Live and neutral blade of a 15 A wall plug; one design for both, 1,000,000 a year.

Heights are from the wall-side face of the plastic disc that holds the blade.
- Outside, NEMA 5-15 applies: 6.35 x 1.5 mm, 15.9 to 18.3 long, with a 3.2 mm hole 11.8 from the face.
- The disc is 29.7 mm across up to a height of 2.0, then 32.2 across up to 4.2. Its axis lies 6.35 mm inward from the blade's middle plane and 3.3 to the side.
- A leaf spring 0.5 thick, with a 2.5 mm eye, is to be welded on at a height of 3.0. The eye's centre lies 4.75 outward from the blade's middle plane and must be located to the hole.
- The blade must not pull out at 67 N or push in at 200 N.

The spring needs a flat seat at right angles to the blade, so the blade is one strip of 1.5 mm brass with its inner end bent over into a foot. It is stamped and bent in a progressive die, tumbled and nickel plated. The foot also anchors the blade in the plastic against pull and push.

The blade projects 16.5 mm, inside the standard's range, with a rounded tip to find the slot.

The foot reaches 7.15 mm out from the blade's middle. Its end corners are rounded by 3 mm: left square, they would lie 14.97 from the disc's axis and break out of the lower body, whose radius is 14.85.

A peg 2.4 across is half-sheared 0.5 mm up from the foot. It locates the spring's eye and ends flush with the spring, ready for welding, and 1.0 mm of brass still joins it to the foot.

The model, in CadQuery:

```python
"""Blade. z = 0 lies 0.2 mm above the disc's wall-side face, so the brief's heights are z + 0.2."""

import cadquery as cq

BLADE_W = 6.35
BLADE_T = 1.5
BLADE_L = 16.5
BLADE_HOLE, BLADE_HOLE_AT, BLADE_CORNER, BLADE_EDGE = 3.2, 11.8, 0.8, 0.45
HEAD_R = 19
DISC_FACE = -0.2
FOOT_Z = 2.8
FOOT_L = 5.2
FOOT_R = 1.2
FOOT_END = 3
PEG_D = 2.4
PEG_H = 0.5
PEG_Y = 4.75

TIP_Z = DISC_FACE - BLADE_L
BEND_Y = BLADE_T / 2 + FOOT_R
BEND_Z = FOOT_Z - BLADE_T - FOOT_R

# Section of the bent strip
blade = (
    cq.Workplane("YZ")
    .moveTo(BEND_Y + FOOT_L, FOOT_Z)
    .lineTo(BEND_Y, FOOT_Z)
    .tangentArcPoint((-BLADE_T / 2, BEND_Z), relative=False)
    .lineTo(-BLADE_T / 2, TIP_Z + BLADE_EDGE)
    # the tip's bevel is rounded by tumbling
    .tangentArcPoint((-BLADE_T / 2 + BLADE_EDGE, TIP_Z), relative=False)
    .lineTo(BLADE_T / 2 - BLADE_EDGE, TIP_Z)
    .tangentArcPoint((BLADE_T / 2, TIP_Z + BLADE_EDGE), relative=False)
    .lineTo(BLADE_T / 2, BEND_Z)
    .tangentArcPoint((BEND_Y, FOOT_Z - BLADE_T), relative=False)
    .lineTo(BEND_Y + FOOT_L, FOOT_Z - BLADE_T)
    .close()
    .extrude(BLADE_W / 2, both=True)
)
blade = blade.edges("|Z").edges(">Y").fillet(FOOT_END)

outline = cq.Workplane("XY").box(BLADE_W, 2 * HEAD_R, -2 * TIP_Z).edges("|Y").fillet(BLADE_CORNER)
blade = blade.intersect(outline)

# Sheared up from the metal under it; it locates the spring's eye for welding.
peg = cq.Workplane("XY", origin=(0, PEG_Y, FOOT_Z)).circle(PEG_D / 2).extrude(PEG_H)
blade = blade.cut(peg.translate((0, 0, -BLADE_T))).union(peg)

hole = (
    cq.Workplane("XZ", origin=(0, 0, DISC_FACE - BLADE_HOLE_AT))
    .circle(BLADE_HOLE / 2)
    .extrude(BLADE_T, both=True)
)
result = blade.cut(hole)
```
